This ring turns a row of LEDs into a band of light round a quadcopter's propeller guard. All sizes are from the rotor's axis and the floor.

The LEDs sit 5 mm apart and face outward at radius 30.0, centred on z 25.85. Below, the frame has a channel from radius 29.8 to 31.05, with its floor at z 23.4, and outside that a lip with its top at z 24.8. Above, the cage has a matching lip with its underside at z 26.9, and inside radius 31.05 free room up to z 28. Both lips end at radius 32 and will scrape along walls; the light band shouldn't.

At one place three thin leads, 1.4 mm wide together, leave the strip outward. A key 3.3 mm wide stands under them up to z 24.8, to stop your part from turning on to them. It's fitted from above before the cage goes on. Four a craft, 120,000 a year.

Milky PP scatters the light, and as an injection moulding it is cheap at 120,000 a year. It also bends without cracking if a guard is knocked.

The section is a T on its side. The back, from radius 30.2 to 30.93, stands 0.2 mm off the LEDs and reaches about half a millimetre behind each lip. That traps the ring once the cage is on, with no clips or glue. The band fills the space between the lips with 0.15 mm to spare and ends at radius 31.65, which is 0.35 mm inside them and clear of the wall.

The ring is open by 7°, about 3.7 mm. That passes the leads and fits round the key with 0.2 mm a side. The back starts at z 24.3, so the key overlaps it by 0.5 mm, more than the ring can lift. With so little depth in front of the LEDs, the evenness of the glow has to be tried on samples.

CAD program (CadQuery, mm):

```python
"""Diffuser."""

import cadquery as cq

PLAY = 0.15
BAND_Z = 24.8
LIP_Z = 26.9
CHANNEL_OUT = 31.05
BAND_R, DIFFUSER_IN, DIFFUSER_GAP = 31.65, 30.2, 7


def turned(profile, arc=360):
    """A profile of (r, z) turned about z; a part turn lies evenly about +x."""
    body = cq.Workplane("XZ").polyline(profile).close().revolve(arc, (0, 0, 0), (0, 1, 0))
    return body.rotate((0, 0, 0), (0, 0, 1), -arc / 2 if arc < 360 else 0)


def make_diffuser():
    """An open ring: its band lies between the lips, its back reaches into both. The gap, on -x, passes the strip's leads."""
    back, low, high, top = CHANNEL_OUT - 0.12, BAND_Z - 0.5, LIP_Z + 0.45, LIP_Z - PLAY
    return turned([(DIFFUSER_IN, low), (back - 0.02, low), (back, BAND_Z), (BAND_R, BAND_Z), (BAND_R - 0.04, top), (back, top), (back - 0.02, high), (DIFFUSER_IN, high)], 360 - DIFFUSER_GAP)


result = make_diffuser()
```
